A wire spring pulls a small platform down onto its ball. This part shuts the spring into its carriage, keeps it wound, and protects it from overstrain. Datum: the carriage's middle, on the seat for this part; x outward, mm.
- The seat is a shallow recess 0.3 deep and 6.6 wide, from x 2.05 to 8.65. One M2 screw holds the part at x 6.7.
- The spring's two coils lie across the carriage at x 3.4, their tops level with the seat.
- Its two legs, 1.2 apart, run inward from the coils below the seat and pull on a link. The link's hook fills the space inward of x -2.4.
- If someone lifts the platform, the legs rise. They must then be stopped, with up to 12 N.
- Screw heads on the platform, 3.8 across, pass on both sides, 6.2 apart, while it twists by ±20° about the ball. Seen from above, the ball's centre lies midway between them and 3.5 inward of the line through the screws.
- 240 a year, fitted by hand.

Lid and stop can be one flat piece, so I cut it from 0.6 phosphor bronze sheet by laser, drill one hole and tumble it. It needs no bend.

The body is 6.4 wide and drops into the 6.6 seat. The recess keeps it from turning, so a single M2 screw is enough; tightening that screw presses the coils home and winds the spring.

A nose, 2.4 wide, reaches over the legs to x -1.9. It stops 0.5 short of the link's hook. Its width covers both legs and leaves 1.9 to the passing screw heads on each side when the platform is straight. At 20° of twist one head comes 3.5 x sin 20° + 5 x (1 - cos 20°) = 1.5 nearer, which leaves 0.4 seen from above. It needs that much: tightening the screw can turn the body in its seat by the play of 0.2 over the 4.35 of its straight sides, and the tip, 7.5 from the body's middle, then swings 0.35 aside, which leaves 0.05. A nose 3 wide would have only 0.1 before that swing, and its tip could reach under a head.

The stop load sizes the sheet. With 12 N at the tip, 4.5 from the nose's root, the moment is 54 N·mm. On a section of 2.4 x 0.6 that gives 375 MPa, so I order the bronze hard-rolled. The outer corners are rounded R0.8. The two inner ones, at the nose's root, are rounded R0.5, because sharp corners there would raise the stress just where it peaks.

The model, in CadQuery:

```python
"""Keeper."""

import cadquery as cq

CLEARANCE = {1.6: 1.8, 2: 2.2, 3: 3.4, 6: 6.6}
COIL_X = 3.4
NEST_W = 6.6
KEEPER_T = 0.6  # hard-rolled phosphor bronze
KEEPER_PLAY = 0.1
KEEPER_CORNER = 0.8
KEEPER_END_X = 8.55
KEEPER_SCREW_X = 6.7
NOSE_X, NOSE_W = -1.9, 2.4  # it passes between the screw heads on the platform
NOSE_ROOT = 0.5  # radius of the inner corners, where the stress peaks


def keeper_outline():
    """With x as on the guide carriage."""
    start = COIL_X - KEEPER_CORNER
    half_width = NEST_W / 2 - KEEPER_PLAY
    return (
        cq.Workplane("XY")
        .polyline([
            (NOSE_X, -NOSE_W / 2),
            (start, -NOSE_W / 2),
            (start, -half_width),
            (KEEPER_END_X, -half_width),
            (KEEPER_END_X, half_width),
            (start, half_width),
            (start, NOSE_W / 2),
            (NOSE_X, NOSE_W / 2),
        ])
        .close()
    )


nose_roots = cq.selectors.BoxSelector(
    (COIL_X - KEEPER_CORNER - 0.1, -NOSE_W / 2 - 0.1, 0),
    (COIL_X - KEEPER_CORNER + 0.1, NOSE_W / 2 + 0.1, KEEPER_T),
)

keeper = (
    keeper_outline()
    .extrude(KEEPER_T)
    .edges("|Z and (<X or <Y or >Y)")
    .fillet(KEEPER_CORNER)
    .edges("|Z")
    .edges(nose_roots)
    .fillet(NOSE_ROOT)
    .faces(">Z")
    .workplane(origin=(KEEPER_SCREW_X, 0, KEEPER_T))
    .hole(CLEARANCE[2])
)

result = keeper
```
